A rover's digging arm is a folded channel, open below, between two side plates. Side loads on the tool make the channel's legs lean. Something has to tie them near the shoulder.

- The legs' inner faces are 194 mm apart. Each leg is 3 mm thick, backed by a 5 mm side plate; both can be drilled.
- The flat part of a leg is 36 mm high, and the channel begins 96 mm from the shoulder's axis.
- Fixed parts of the shoulder fill a radius of 80 mm about that axis.
- Up to 1,000 N passes from one leg to the other, either way, and the legs must stay square to the tie.
- It is fitted from below, once channel and side plates are bolted together. Eight a year.

A single screw at each end would tie the legs but let them lean about it. The stay is therefore a flat bar on edge, 30 mm high, with two M5 threads in each end, 18 mm apart. The ends bear on the legs over the full 30 mm, which fits the 36 mm flat.

Strength asks for little: 1,000 N on 12 x 30 mm is under 3 MPa. The 12 mm thickness is there for the threads, with 3.5 mm of metal beside each M5, and they go 14 mm deep.

Bar of 6061-T6 is sold in this section, so the part is sawn a little long, milled square at both ends to 194 mm, and tapped there. The milled length sets the distance between the legs. It may be up to 0.2 mm short, since the screws draw the legs in, but never long, or the bar would jam between legs that are already bolted up. With no hooks or flanges, the bar slides straight up between them.

CAD program (CadQuery, mm):

```python
"""Arm stay. The origin is the bar's middle, 108 mm along the arm from the shoulder's axis; y runs from leg to leg, and z is up."""

import cadquery as cq

PITCH = {3: 0.5, 4: 0.7, 5: 0.8, 6: 1, 8: 1.25}
LINK_IN = 100
CHANNEL_T = 3
STAY = (12, 30)
STAY_SCREW = 9
SIDES = (-1, 1)


def tap_blind(wp, m, depth):
    return wp.cboreHole(m - PITCH[m], m, depth, depth + 2 * PITCH[m])


half = LINK_IN - CHANNEL_T
part = cq.Workplane("XY").box(STAY[0], 2 * half, STAY[1])
for end in ("<Y", ">Y"):
    screws = (
        part.faces(end)
        .workplane(centerOption="CenterOfBoundBox")
        .pushPoints([(0, way * STAY_SCREW) for way in SIDES])
    )
    part = tap_blind(screws, 5, 14)

result = part
```
